- One screw for two places on pruning shears, so 100,000 a year.
- Place A, the axle of a thumb catch: the catch is 2.0 mm thick with a 5.1 mm hole, and must swing freely with 0.3 mm of end play when the screw is tight.
- Place B, a clamp: it holds a 1.52 mm segment (5.5 mm hole) on a 1.9 mm plate (5.1 mm hole), and must keep the plate from turning.
- Both screw into aluminium. The holes are M4, relieved to 4.1 mm for the first 1 mm, and threaded down to 9 mm.
- At B the teeth of a nut come within 9.9 mm of the screw's axis.
- Side load at A: about 90 N.
- Users undo both with an ordinary screwdriver, outdoors, in damp and dirt.

Both places can share a screw if its shoulder is long enough for the catch and too short for the clamp. The catch needs 2.0 + 0.3 = 2.3 mm. The clamped stack is 1.52 + 1.9 = 3.42 mm, so there the shoulder stops 1.1 mm short of the handle and the head clamps. It still reaches into the plate and locates it.

The shoulder is 5 mm in diameter, with 0.1 mm of play in the catch. The head is 8 mm across, so it covers the segment's 5.5 mm hole and clears the nut's teeth. It is domed, 2.1 mm high, with a slot 1.2 mm wide.

The M4 part is 7.5 mm long. At the clamp, where it reaches least deep, about 5 mm of thread holds in the aluminium.

The screw is cold headed from 23MnB4, with its thread rolled, hardened to 28 HRC, then plated with 5 µm of zinc-nickel and passivated black. With blackening alone it would rust in the damp and seize in the aluminium.

The part in CadQuery (millimetres):

```python
"""Shoulder screw."""

import math

import cadquery as cq

CATCH_T = 2
CATCH_PLAY = 0.3  # end play, so that the catch swings freely when the screw is tight
SCREW_HEAD, SCREW_SLOT = (8, 2.1, 0.8), 1.2
SHOULDER_D = 5
SHOULDER_L = CATCH_PLAY + CATCH_T
SCREW_M = 4
SCREW_L = 7.5


def domed(diameter, height, rim):
    """A round head that bears on z = 0."""
    rise = height - rim
    radius = ((diameter / 2) ** 2 + rise**2) / (2 * rise)
    x = diameter / 4
    return (
        cq.Workplane("XZ")
        .lineTo(diameter / 2, 0)
        .lineTo(diameter / 2, rim)
        .threePointArc((x, height - radius + math.sqrt(radius**2 - x**2)), (0, height))
        .close()
        .revolve(360, (0, 0), (0, 1))
    )


diameter, height, _ = SCREW_HEAD
shoulder = cq.Workplane("XY").circle(SHOULDER_D / 2).extrude(-SHOULDER_L)
shank = (
    cq.Workplane("XY")
    .circle(SCREW_M / 2)
    .extrude(-(SHOULDER_L + SCREW_L))
    .faces("<Z")
    .chamfer(0.4)
)
slot = cq.Workplane("XY", origin=(0, 0, height / 2)).box(
    2 * diameter, SCREW_SLOT, height, centered=(True, True, False)
)

result = domed(*SCREW_HEAD).union(shoulder).union(shank).cut(slot)
```
